A motor coupling turns this shaft at 1,500 rpm with 477 N m, and 1.8 times that for ten seconds at a start. The shaft drives a 69-tooth wheel at 478 rpm: module 3, helix 12.84° left-handed, axis 140 mm away, teeth from x 17 to 64. All x are measured from midway between the two bearings. Those are taper rollers of 50 mm bore, with the inner faces of their cones at x ±76.5 and the outer ends at ±108.5. A lip seal for a 48 mm track sits from x −129 to −137. The coupling's hub has a 42 mm bore, is 82 mm long and stops at x −143; it has a 12 × 8 × 70 key and is drawn on with an M16 screw. Splash oil reaches everything inside the seal. 400 are needed a year.

The ratio asks for 22 teeth, whose roots lie on a 60.2 mm circle. A loose pinion on a 50 mm seat would have only 5 mm of steel under its teeth before any keyway, so the pinion is cut on the shaft. 20MnCr5 is turned from bar, hobbed with 0.15 mm left on each flank, carburized for hard flanks, and ground on the seats and the flanks.

The teeth run from x 14 to 67, 3 mm past the wheel at each end. The collars beside them are 58 mm, below the tooth roots, so the hob runs out freely, and they also give the bearings their shoulders. The journals are 50.02 mm for a press fit. The seal track is smaller, at 48 mm, so the bearing passes over it without scraping, and a lead-in 2.2 mm long spares the lip. At the keyway the 42 mm end sees about 48 MPa of shear, and 86 MPa at the peak.

The model, in build123d:

```python
"""Input shaft, drawn along z: the x of the text, of the key and of twist() is z here, with the same zero."""

import math
from collections import namedtuple
from build123d import *

DOWN = (Align.CENTER, Align.CENTER, Align.MAX)
STAGE_1, STAGE_2 = 140, 200
Y_IN, Y_MID, Y_OUT = 0, STAGE_1, STAGE_1 + STAGE_2
Bearing = namedtuple("Bearing", "name bore od width cone cup")
BEARING_IN = Bearing(33210, 50, 90, 32, 32, 24.5)  # 114 kN
BEARING_MID = Bearing(33214, 70, 125, 41, 41, 32)  # 201 kN
BEARING_OUT = Bearing(32024, 120, 180, 38, 38, 29)  # 242 kN
CUP_X = 108.5  # the cups' backs
JOURNAL_FIT = 0.02
Gear = namedtuple("Gear", "module teeth helix start end")
MODULE_1 = 3
TEETH_1 = (22, 69)
HELIX_1 = math.degrees(math.acos(MODULE_1 * sum(TEETH_1) / (2 * STAGE_1)))
PINION_1 = Gear(MODULE_1, TEETH_1[0], HELIX_1, 14, 67)
PRESSURE_ANGLE, BACKLASH = 20, 0.11  # each gear's share
Cover = namedtuple("Cover", "y bearing od circle screw crown crown_h flat")
COVER_IN = Cover(Y_IN, BEARING_IN, 134, 108, 10, 86, 8, 61)
COVER_MID = Cover(Y_MID, BEARING_MID, 170, 146, 10, 120, 4, -78)
COVER_OUT = Cover(Y_OUT, BEARING_OUT, 228, 202, 12, 158, 8, None)
COVERS = (COVER_IN, COVER_MID, COVER_OUT)
Seal = namedtuple("Seal", "bore od width")  # DIN 3760
SEAL_IN = Seal(48, 62, 8)
Key = namedtuple("Key", "width height length depth hub_depth x shaft_d")
INPUT_D, INPUT_L, INPUT_FIT, NECK_IN = 42, 82, 0.01, -143  # k6
KEY_IN = Key(12, 8, 70, 5, 3.3, NECK_IN - INPUT_L / 2, INPUT_D)
Centre = namedtuple("Centre", "d core mouth thread depth")
CENTRE_IN = Centre(16, 14, 23, 36, 45)
CHAMFER = 1
ROOT_R = 1
KEYWAY_R = 0.5
CENTRE_D = 8
KEY_FIT = 0.03


def pitch_d(g):
    return g.module * g.teeth / math.cos(math.radians(g.helix))


def tip_d(g):
    return pitch_d(g) + 2 * g.module


def twist(g, x):
    """Degrees by which the teeth have wound on at x."""
    return math.degrees((x - g.start) * math.tan(math.radians(g.helix)) * 2 / pitch_d(g))


def cone_x(b):
    """Where a bearing's cone meets its shoulder."""
    return CUP_X - b.width


Step = namedtuple("Step", "d end lead", defaults=[(CHAMFER, CHAMFER)])
JOURNAL_IN, JOURNAL_MID, JOURNAL_OUT = (c.bearing.bore + JOURNAL_FIT for c in COVERS)
SHAFT_END = CUP_X + 0.5
TRACK_END = -112
COLLAR_IN = 58
INPUT_SHAFT = (NECK_IN - INPUT_L, [Step(INPUT_D + INPUT_FIT, NECK_IN), Step(SEAL_IN.bore, TRACK_END, (0.8, 2.2)),
                                   Step(JOURNAL_IN, -cone_x(BEARING_IN), ((JOURNAL_IN - SEAL_IN.bore) / 2, 3)), Step(COLLAR_IN, PINION_1.start),
                                   Step(tip_d(PINION_1), PINION_1.end), Step(COLLAR_IN, cone_x(BEARING_IN)), Step(JOURNAL_IN, SHAFT_END)])


def polar(r, angle):
    return r * math.cos(math.radians(angle)), r * math.sin(math.radians(angle))


def cut_teeth(g):
    """The gaps between a helical gear's involute teeth. At the gear's start a tooth stands on +x."""
    r, angle = pitch_d(g) / 2, math.atan(math.tan(math.radians(PRESSURE_ANGLE)) / math.cos(math.radians(g.helix)))
    base, root, tip = r * math.cos(angle), r - 1.25 * g.module, r + g.module + 0.5
    gap = 180 / g.teeth

    def half_tooth(radius):
        roll = math.acos(min(base / radius, 1))
        return math.degrees(math.pi / 2 / g.teeth - BACKLASH / 2 / r + math.tan(angle) - angle - math.tan(roll) + roll)

    low = max(base, root + 0.2 * g.module)  # below it the root is rounded
    flank = [(q, gap - half_tooth(q)) for q in (low + (tip - low) * (k / 6) ** 1.5 for k in range(7))]
    with BuildSketch(mode=Mode.PRIVATE) as section:
        with BuildLine():
            left, right = (Spline([polar(q, s * a) for q, a in flank]) for s in (1, -1))
            Spline(left @ 0, (root, 0), right @ 0, tangents=(-(left % 0), (0, -1), right % 0))
            Line(left @ 1, right @ 1)
        make_face()
    levels = [g.start - 0.5 + (g.end - g.start + 1) * k / 3 for k in range(4)]
    one = loft([Pos(Z=z) * Rot(Z=gap + twist(g, z)) * section.sketch.face() for z in levels], mode=Mode.PRIVATE)
    add([one.rotate(Axis.Z, 2 * gap * k) for k in range(g.teeth)], mode=Mode.SUBTRACT)


def shaft_outline(start, steps):
    """Half a stepped shaft as (radius, z), with lead-ins and chamfers on its edges and radii in its corners."""
    radii, ends = [0, *(s.d / 2 for s in steps), 0], [start, *(s.end for s in steps)]
    points, roots = [(0, start)], []
    for step, before, after, begin in zip(steps, radii, radii[2:], ends):
        r, (depth, length) = step.d / 2, step.lead
        points += [(r - depth, begin), (r, begin + length)] if r > before else [(r, begin)]
        points += [(r, step.end - CHAMFER), (r - CHAMFER, step.end)] if r > after else [(r, step.end)]
        roots += [(r, z) for z, other in ((begin, before), (step.end, after)) if other - r > ROOT_R + CHAMFER]
    with BuildSketch(mode=Mode.PRIVATE) as outline:
        Polygon(*dict.fromkeys((round(r, 6), z) for r, z in points), (0, ends[-1]), align=None)
        fillet([outline.vertices().sort_by_distance(root)[0] for root in roots], ROOT_R)
    return outline.sketch


def cone_depth(mouth):
    """Of a 60 degree centre."""
    return mouth * math.cos(math.radians(30))


def key_seat(key):
    """The floor of a keyway on its shaft."""
    return Plane((key.shaft_d / 2 - key.depth, 0, key.x), x_dir=(0, 0, 1), z_dir=(1, 0, 0)).location


shaft = INPUT_SHAFT
keys = [KEY_IN]
pinion = PINION_1
centre = CENTRE_IN

start, steps = shaft
drive_end = Location((0, 0, start), (180, 0, 0))
with BuildPart() as part:
    revolve(Plane.XZ * shaft_outline(start, steps), Axis.Z)
    for place, mouth in ((Pos(Z=steps[-1].end), CENTRE_D), (drive_end, centre.mouth if centre else CENTRE_D)):
        with Locations(place):
            Cone(0, mouth / 2, cone_depth(mouth), align=DOWN, mode=Mode.SUBTRACT)
    if centre:
        with Locations(drive_end):
            Hole(centre.d / 2, centre.thread)
            Hole(centre.core / 2, centre.depth)
    for key in keys:
        with BuildPart(mode=Mode.SUBTRACT) as keyway:
            with BuildSketch(Plane(key_seat(key))):
                SlotOverall(key.length, key.width - KEY_FIT)
            extrude(amount=key.height)
            fillet(keyway.edges().group_by(Axis.X)[0], KEYWAY_R)
    if pinion:
        cut_teeth(pinion)

result = part.part
```
